Design the front half of an empty robot head. Heights are from its underside, x to the robot's left, y rearward from the neck's axis, in mm.

- Neck: a 40 mm spigot enters the underside by 3. Two tabs inside have front faces at y = -2, with stubs 5.4 across and 1.2 high at x = ±13.5, height 13.
- Screws: 2.9 mm, from the rear through the tabs, reaching 10.4 beyond their front faces.
- Rear half: meets this one at y = 2.
- Ear discs: 37 across, on 12 mm pegs 3 long, axis at y = 0 and height 22, seated at x = ±33.
- Face: a dark visor under a projecting brim.
- Load: 27 N when a child lifts the robot by its head.
- The whole head may be 67 tall.
- Distances between prints may vary by 0.3.
- One is made a year.

The load is small but must not hang on screw threads. The two stubs on the neck's tabs enter recesses in 8 mm bosses and carry it in shear: 27 / 2 = 13.5 N each. The left recess is round, the right one a slot 0.5 mm longer that takes up the variation.

The shell is PLA with a 1.8 mm wall. The whole head is 67 mm tall, which uses its limit up. It is printed standing on the seam with supports inside, so the face stays clean.

The visor's window is 43 mm wide and 23 high. Its edge widens outward, so the visor goes in from the front and can't fall through. Above it a 1.8 mm arch forms the brim, 52 mm across, its front raked forward by 39°.

Flat seats, 32 mm across, take the ear discs, with 12.4 mm bores for their pegs; this piece holds just over half of each.

CAD program (build123d, mm):

```python
"""Helmet front. Heights here are from the table that the robot stands on: the head's underside is at z = 383."""

import functools
import math
from bisect import bisect
from itertools import accumulate
from build123d import *

SIDES = (1, -1)  # left, right
CUT, KEEP = Mode.SUBTRACT, Mode.INTERSECT
X, Y, Z = Vector(1, 0, 0), Vector(0, 1, 0), Vector(0, 0, 1)
WALL = 1.8
SEAM_Y, SEAM_GAP = 2, 0.3  # between front and back halves
PILOT = {2.2: 1.9, 2.9: 2.3, 3.5: 2.8}  # for thread-forming screws
BOSS_D = 9
FIT = 0.3
SPIGOT_D = 5.4
SPIGOT_H = 1.2
SPIGOT_SLOT = 0.5
HEAD = ((383, 25, 27, 25, 2.6), (389, 30, 33, 30, 2.8), (402, 32, 37, 34, 2.8), (418, 32, 36, 35, 2.6), (432, 28, 31, 32, 2.4), (443, 20, 23, 24, 2.2), (448, 12, 14, 15, 2), (450, 5, 6, 6, 2))
EAR_FRONT, SEAM_BACK = -2, SEAM_Y + SEAM_GAP / 2  # faces of the tabs that the halves clamp
NECK_D = 45
HEAD_SCREWS = [(s * 13.5, 396) for s in SIDES]
POD_D = 37
POD_X = 33
POD_Z = 405
POD_PEG = 12
VISOR = ((0, 413), (12, 414), (19, 417.5), (21.5, 425), (17, 433.5), (9, 435.5), (0, 436))  # x, z of its left half
VISOR_APEX = (0, 0, 416)  # its edge is a cone about this point, square to the skin
BRIM_X, BRIM_H, BRIM_Z, BRIM_FOOT, BRIM_Y, BRIM_RAKE = 27.5, 22.5, 424, 431, -28, 39


def slab(x, y, z, mode=Mode.ADD):
    """A box between the given pairs of coordinates."""
    with Locations((min(x), min(y), min(z))):
        Box(abs(x[1] - x[0]), abs(y[1] - y[0]), abs(z[1] - z[0]), align=Align.MIN, mode=mode)


def pegs(starts, way, d, length, mode=Mode.ADD):
    """A cylinder from each start along way: a boss, or with CUT a hole."""
    with Locations(*[Plane(origin=start, z_dir=way) for start in starts]):
        Cylinder(d / 2, length, align=(Align.CENTER, Align.CENTER, Align.MIN), mode=mode)


def recess_and_slot(starts, way, d=SPIGOT_D, length=SPIGOT_H, stretch=SPIGOT_SLOT):
    """What two such spigots go into: a round recess for the first, and for the second a slot that points to it."""
    first, second = starts
    pegs([first], way, d + FIT, length + 0.2, CUT)
    with BuildSketch(Plane(origin=second, x_dir=Vector(first) - Vector(second), z_dir=way)) as slot:
        SlotCenterToCenter(stretch, d + FIT)
    extrude(slot.sketch, amount=length + 0.2, mode=CUT)


def both(half):
    return (-half, half)


def at_y(y, spots):
    return [(x, y, z) for x, z in spots]


def outline(points, plane=Plane.XY, r=0):
    """A sketch of one polygon, its corners rounded by r."""
    if sum(a[0] * b[1] - a[1] * b[0] for a, b in zip(points, [*points[1:], points[0]])) < 0:
        points = points[::-1]
    with BuildSketch(plane) as sketch:
        Polygon(*points, align=None)
        if r:
            fillet(sketch.vertices(), r)
    return sketch.sketch


def blend(rows, z):
    """The row at height z, on curves that pass through the given rows and never overshoot them."""
    rates = [[(v - u) / (b[0] - a[0]) for u, v in zip(a, b)] for a, b in zip(rows, rows[1:])]
    slopes = [rates[0], *([2 * p * q / (p + q) if p * q > 0 else 0 for p, q in zip(a, b)] for a, b in zip(rates, rates[1:])), rates[-1]]
    if not rows[0][0] < z < rows[-1][0]:
        k = 0 if z <= rows[0][0] else -1
        return [v + p * (z - rows[k][0]) for v, p in zip(rows[k], slopes[k])]
    k = bisect([r[0] for r in rows], z) - 1
    h = rows[k + 1][0] - rows[k][0]
    t = (z - rows[k][0]) / h
    return [(1 + 2 * t) * (1 - t) ** 2 * a + t * (1 - t) ** 2 * h * p + t * t * (3 - 2 * t) * b + t * t * (t - 1) * h * q for a, b, p, q in zip(rows[k], rows[k + 1], slopes[k], slopes[k + 1])]


def skin_point(rows, z, turn):
    """The point of a body at height z, turn radians round from the middle of its back."""
    _, half, front, back, n = blend(rows, z)
    u, v = -math.sin(turn), math.cos(turn)
    size = (abs(u) ** n + abs(v) ** n) ** (1 / n)
    return Vector(half * u / size, (back if v > 0 else front) * v / size, z)


@functools.cache
def skin(rows, grow=0.0, low=0.0, high=0.0):
    """The smooth solid through rows, grown square to its surface, its ends moved by low and high."""
    z0, z1, around, levels = rows[0][0] + low, rows[-1][0] + high, 56, 26
    fine = [z0 + (z1 - z0) * k / 200 for k in range(201)]
    sizes = [blend(rows, z)[:3] for z in fine]
    run = [0, *accumulate(math.dist(a, b) for a, b in zip(sizes, sizes[1:]))]
    wires = []
    for z in [fine[bisect(run, run[-1] * k / levels)] if 0 < k < levels else (z1 if k else z0) for k in range(levels + 1)]:
        points = []
        for turn in (2 * math.pi * k / around for k in range(around)):
            along = skin_point(rows, z, turn + 0.01) - skin_point(rows, z, turn - 0.01)
            out = along.cross(Z).normalized()
            lean = (skin_point(rows, z + 0.5, turn) - skin_point(rows, z - 0.5, turn)).dot(out)
            points.append(skin_point(rows, z, turn) + out * grow * math.hypot(1, lean))
        wires.append(Wire([Edge.make_spline(points, periodic=True, parameters=list(range(around + 1)))]))
    return Solid.make_loft(wires)


def keep_half(front):
    slab(both(200), (-200, SEAM_Y - SEAM_GAP / 2) if front else (SEAM_BACK, 200), (0, 500), KEEP)


def whole(half):
    """An outline that is symmetric about its first coordinate's zero, from one half."""
    return [*half, *[(-x, z) for x, z in half[::-1] if x]]


def visor_cone(grow):
    """From inside the head out through the visor's outline."""
    apex, sections = Vector(VISOR_APEX), []
    wide, middle, high = VISOR[3][0], (VISOR[0][1] + VISOR[-1][1]) / 2, (VISOR[-1][1] - VISOR[0][1]) / 2
    rays = []
    for x, z in whole(VISOR):
        x, z = x * (1 + grow / wide), middle + (z - middle) * (1 + grow / high)
        _, half, front, _, n = blend(HEAD, z)
        rays.append(Vector(x, -front * (1 - abs(x / half) ** n) ** (1 / n), z) - apex)
    for y in (-10, -45):
        sections.append(Wire([Edge.make_spline([apex + ray * (y / ray.Y) for ray in rays], periodic=True)]))
    return Solid.make_loft(sections, ruled=True)


def brim(inner, outer, depth):
    """The arch over the visor, between two offsets from its top, and depth behind its raked edge."""
    top = BRIM_Z + BRIM_H + 2
    peak = BRIM_Y - (top - BRIM_FOOT) * math.tan(math.radians(BRIM_RAKE))
    with BuildPart() as arch:
        with BuildSketch(Plane.XZ.offset(5)):
            with Locations((0, BRIM_Z)):
                Ellipse(BRIM_X + outer, BRIM_H + outer)
                Ellipse(BRIM_X + inner, BRIM_H + inner, mode=CUT)
        extrude(amount=50)
        extrude(outline([(BRIM_Y, BRIM_FOOT), (BRIM_Y + depth, BRIM_FOOT), (peak + depth, top), (peak, top)], Plane.YZ), amount=40, both=True, mode=KEEP)
    return arch.part


def helmet_half(room, front):
    add(skin(HEAD))
    if front:
        add(brim(-WALL, 0, 30))
    pegs([(-POD_X, 0, POD_Z)], X, POD_D - 5, 2 * POD_X)  # seats of the ear pods
    add(room, mode=CUT)
    keep_half(front)
    pegs([(0, 0, HEAD[0][0] - 1)], Z, NECK_D - 5 + 0.4, 5, CUT)
    pegs([(-50, 0, POD_Z)], X, POD_PEG + 0.4, 100, CUT)


with BuildPart() as room:
    add(skin(HEAD, -WALL, WALL, -3))
    pegs(at_y(EAR_FRONT, HEAD_SCREWS), -Y, BOSS_D - 1, 50, CUT)
with BuildPart() as helmet:
    helmet_half(room.part, True)
    with BuildPart(mode=CUT):  # the window, which spares the brim
        add(visor_cone(0))
        add(skin(HEAD, 1, -1, -1), mode=KEEP)
    pegs(at_y(EAR_FRONT, HEAD_SCREWS), -Y, PILOT[2.9], 12, CUT)
    recess_and_slot(at_y(EAR_FRONT, HEAD_SCREWS), -Y)

result = helmet.part
```
